Two car batteries of 12 kg each stand side by side on the base of a test rig, and this part must hold them down even if the rig is tipped right over. Their flat tops are level, their middles lie 90 mm to each side of the centre line and their outer walls at 177.5 mm; M6 threaded rods come up 188 mm to each side. The covered terminals start 64 mm in front of and behind the line of the rods, people reach past it when they connect the clamps, and one is needed a year.

If the rig lies upside down, the batteries hang on this part with 24 kg, or 118 N at each rod. The bending between the batteries is then 118 x (188 - 90) = 11.56 N m.

A flat steel bar is the simplest answer. At 30 x 4 mm it has 80 mm³ of section modulus, so the stress is 145 MPa, against 235 MPa yield for S235. A 3 mm bar would reach 257 MPa and bend.

I saw it 400 mm long, which leaves 12 mm beyond the middle of each hole. The holes are 6.6 mm, so the bar drops over both rods even if they lean a little. At 30 mm wide it stays 49 mm away from the covered terminals.

Hands pass close to it, so the corners are rounded to 4 mm and all outer edges have a 0.5 mm chamfer, which also helps the paint to hold.

CAD program (CadQuery, mm):

```python
"""Battery bar."""

import cadquery as cq

EDGE_BREAK = 0.5  # on the rig's steel edges that a hand meets
CLEAR = {2: 2.4, 2.5: 2.9, 3: 3.4, 4: 4.5, 5: 5.5, 6: 6.6, 8: 9}
BAR = (400, 30, 4)
BAR_RODS = 376
BAR_HOLES = [(s * BAR_RODS / 2, 0) for s in (1, -1)]


def make_battery_bar():
    return (
        cq.Workplane("XY")
        .box(*BAR, centered=(True, True, False))
        .edges("|Z")
        .fillet(4)
        .faces("<Z or >Z")
        .edges()
        .chamfer(EDGE_BREAK)
        .faces(">Z")
        .workplane(origin=(0, 0, 0))
        .pushPoints(BAR_HOLES)
        .hole(CLEAR[6])
    )


result = make_battery_bar()
```
